When power fails, a pin rises out of a robot joint's wall and stops a steel star on the motor's rotor. With power on, a solenoid holds it down. Heights are from the wall's face:

- Guide: a reamed 8 mm hole in aluminium, 9.8 mm deep. Its vented floor lies 10.3 mm down.
- Star: hardened, from 1.5 to 3.1 mm up. It slips at a load of about 80 N on the pin.
- Solenoid: a loose 2 mm tip that moves 3 mm, and ends 0.8 mm up when it pushes.
- Return spring: 4 mm across, standing on the floor. It gives 0.5 N at 7.25 mm length and 0.3 N at 10.25 mm.
- The spring also lifts the 3 g plunger, in any attitude of the arm.

Six joints per arm, 360 pins a year.

With only 0.3 N left at the top of its travel, the pin must be light and slide freely, yet take a hard edge on its side. I turn it from 42CrMo4, harden it to 50 HRC and grind it to 7.95 mm, which leaves 0.05 mm in the guide.

It is 10 mm long. Held down, its top is 0.8 mm over the wall and 0.7 mm under the star. Raised by 3 mm it passes the star's whole thickness, with 6.2 mm still in the guide, so the wall takes the blow and the solenoid doesn't.

A 4.5 mm bore from below, 6 mm deep, houses the spring at its right length, and the drill's cone centres it. The bore also brings the pin down to 3 g. Pin and plunger then weigh 0.06 N, a fifth of the spring's force. The top is flat, so the plunger may press off centre without jamming anything.

CAD program (CadQuery, mm):

```python
"""Brake pin. It floats on its own spring, guided only by the housing's wall, which takes the star's blow. The plunger just presses on its flat top.
Drawn held down; the wall's face lies at z = 2.5."""

import cadquery as cq

DRILL_POINT = 0.3  # height of a drill's point over its diameter

STAR_Z = 4
d = 8
length = 10
top = STAR_Z - 0.7
bore = 4.5
bore_depth = 6

bottom = top - length

outside = (
    cq.Workplane("XY", origin=(0, 0, bottom))
    .circle((d - 0.05) / 2)
    .extrude(length)
    .faces("<Z")
    .chamfer(0.5)
    .faces(">Z")
    .chamfer(0.2)
)

drill = (
    cq.Workplane("XZ", origin=(0, 0, bottom))
    .moveTo(0, -0.6)
    .lineTo(bore / 2, -0.6)
    .lineTo(bore / 2, bore_depth)
    .lineTo(0, bore_depth + DRILL_POINT * bore)
    .close()
    .revolve(360, (0, 0, 0), (0, 1, 0))
)

result = outside.cut(drill)
```
